- Passes a finger's push from the back of a toy drone to a switch on the board below.
- Datum: the top of the switch's plunger, z 0, in mm. The plunger is 3.5 across, moves 0.25 and needs 3.5 N. The switch's body lies 0.8 below.
- Guide in the shell: a round bore, 7.2 across at its lower end at z 0.7, narrowing by 0.6° a side. The end face of its collar, 9.6 across, is the upper stop.
- The back slopes: its surface is at z 8.8 on the bore's front edge and z 7.8 on its rear edge. The button may stand proud nowhere, or it gets pressed in a bag.
- It is laid on the switch before the shell goes on, and must stay there.
- 200,000 a year.

The sloping back fixes the height: the flat top is at 7.8 mm, level with the lowest edge, so it is proud nowhere. The stem is 7 mm at its foot and narrows by 0.6°, like the bore, which keeps about 0.1 mm a side all the way.

A flange 8.8 mm across and 1 mm thick holds it captive. Its top is at 0.6, so 0.1 mm remains under the collar and the switch isn't preloaded. Its underside, at −0.4, still clears the switch's body by 0.15 mm when pressed.

A socket 3.7 mm wide and 0.4 mm deep sits over the plunger and keeps the button in place during assembly. Above it a 2.6 mm core hollows the stem up to a 1.2 mm top, which limits sinking. The ring left round the core presses the plunger. It is ABS, parted at the flange.

CAD program (CadQuery, mm):

```python
"""Power button."""

import math
import cadquery as cq

WALL = 1.0
SHELL = 1.2
DRAFT = 1.0
PLAY, LEAD_IN = 0.2, 0.3
LAMP_Z = 41.2
CROWN = [  # y, height of the widest line, heights of the back at x = 20, 15, 10 and 0
    (-57, LAMP_Z, 50.8, 49.4, 47.4, 47), (-43, LAMP_Z, 50.2, 49.5, 48.5, 48.2), (-29, LAMP_Z, 48.8, 49, 49, 49),
    (-15, 40.6, 46.9, 48, 48.6, 49), (-1, 39, 45, 46.7, 47.6, 48.2), (13, 37, 43, 44.9, 46, 46.6),
    (27, 34.9, 40.9, 42.8, 44, 44.6), (41, 32.4, 38.4, 40.3, 41.5, 42.1), (55.5, 27.6, 33.6, 35.5, 36.6, 37.2)]
BUTTON_Y, BUTTON_D, BUTTON_SEAT_Z = 15, 7, 38.7
BOARD_T = 0.8
FLIGHT_Z = 32.9


def lean(depth, draft=DRAFT):
    return abs(depth) * math.tan(math.radians(draft))


def turned(points):
    """A profile of (radius, height), revolved about the plane's normal."""
    return cq.Workplane("XZ").polyline(points).close().revolve(360, (0, 0, 0), (0, 1, 0))


def crown_z(y):
    """Height of the back on the centre line."""
    a, b = next(pair for pair in zip(CROWN, CROWN[1:]) if pair[1][0] >= y)
    return a[-1] + (b[-1] - a[-1]) * (y - a[0]) / (b[0] - a[0])


SWITCH_H = 4.3
PLUNGER_D = 3.5
PLUNGER_Z = FLIGHT_Z + BOARD_T + SWITCH_H
BUTTON_FLANGE, BUTTON_TOP = BUTTON_SEAT_Z - 0.1 - PLUNGER_Z, round(crown_z(BUTTON_Y + BUTTON_D / 2) - PLUNGER_Z, 1)  # nowhere proud of the back


def make_power_button():
    """z = 0 is the floor of the socket that sits on the switch's plunger."""
    r, top, rim = BUTTON_D / 2, BUTTON_TOP, BUTTON_FLANGE - WALL
    neck = r - lean(top - BUTTON_FLANGE, 0.6)
    socket_r, core_r, core_top = (PLUNGER_D + PLAY) / 2, (PLUNGER_D - 0.9) / 2, top - SHELL
    button = turned([(0, rim), (r + 0.9, rim), (r + 0.9, BUTTON_FLANGE), (r, BUTTON_FLANGE), (neck, top - LEAD_IN), (neck - LEAD_IN, top), (0, top)])
    socket = turned([(0, rim), (socket_r, rim), (socket_r, 0), (core_r, 0), (core_r - lean(core_top), core_top), (0, core_top)])
    return button.cut(socket)


result = make_power_button()
```
